Each feed roller of a harvester head is carried by a hollow welded steel arm that swings 65° about an upright pivot. This part is the floor of that arm. From the pivot's axis, x is outward and y is back:

- a pivot tube, 90 mm outside, passes through and is welded in;
- the roller motor's mounting plate, 20 mm thick, stands on it with its front face at y -310;
- the inner wall stands from x -45 to -35, the outer cover's foot reaches x 183, and the rear wall's back is at y -85;
- the frame's deck lies 20 mm below.

It bears half of the arm's 9 kNm closing moment, in its own plane. Feeding the stem adds a pull or push of 22 kN along y. The head works outdoors among branches. One shape should serve left and right arms. 400 are needed a year.

All the load lies in the plane of this part, so a flat plate suits it. It is 15 mm S355, laser cut, and welds directly to the tube and walls.

In front it is 240 mm wide, from x -45 to 195. That reaches 12 mm past the cover's foot and leaves a ledge for the weld. The front edge is flush with the motor's mounting plate at y -310. Behind the rear wall the plate narrows to 105 mm and runs into a 60 mm radius round the pivot.

The neck is the weakest section. Its modulus is 15 × 105² / 6 = 27,600 mm³, so 4.5 kNm gives 163 MPa. The 22 kN adds 14 MPa. About 180 MPa leaves S355 a factor of two.

The tube's hole is 90.4 mm, which lets it slip in for welding. With no bends or countersinks, the plate turns over for the other arm.

The model, in CadQuery:

```python
"""Arm bottom plate, drawn for the right arm.

x runs from the middle of the head and y from the face of its front plate, so the pivot's axis is at (490, 40); z = 0 is the underside.
"""

import math

import cadquery as cq

WELD_GAP = 0.4
MID_PLATE = 15
ARM_PIVOT = (490, 40)
ARM_FRONT, ARM_BACK, ARM_IN, ARM_OUT = -270, -45, 445, 685
ARM_TUBE_D = 90
ARM_EAR_R = 60
ARM_CORNERS = [(ARM_IN, ARM_FRONT, 8), (ARM_OUT, ARM_FRONT, 8), (ARM_OUT, ARM_BACK, 25), (550, ARM_BACK + 8, 30)]

# where the round ear runs into the inner side
ear_end = ARM_PIVOT[1] - math.sqrt(ARM_EAR_R**2 - (ARM_PIVOT[0] - ARM_IN) ** 2)

plate = (
    cq.Workplane("XY")
    .moveTo(ARM_IN, ARM_FRONT)
    .lineTo(ARM_OUT, ARM_FRONT)
    .lineTo(ARM_OUT, ARM_BACK)
    .lineTo(550, ARM_BACK + 8)
    .lineTo(ARM_PIVOT[0] + ARM_EAR_R, ARM_PIVOT[1])
    .threePointArc((ARM_PIVOT[0], ARM_PIVOT[1] + ARM_EAR_R), (ARM_IN, ear_end))
    .close()
    .moveTo(*ARM_PIVOT)
    .circle((ARM_TUBE_D + WELD_GAP) / 2)
    .extrude(MID_PLATE)
)

for x, y, radius in ARM_CORNERS:
    corner = cq.selectors.NearestToPointSelector((x, y, MID_PLATE / 2))
    plate = plate.edges("|Z").edges(corner).fillet(radius)

result = plate
```
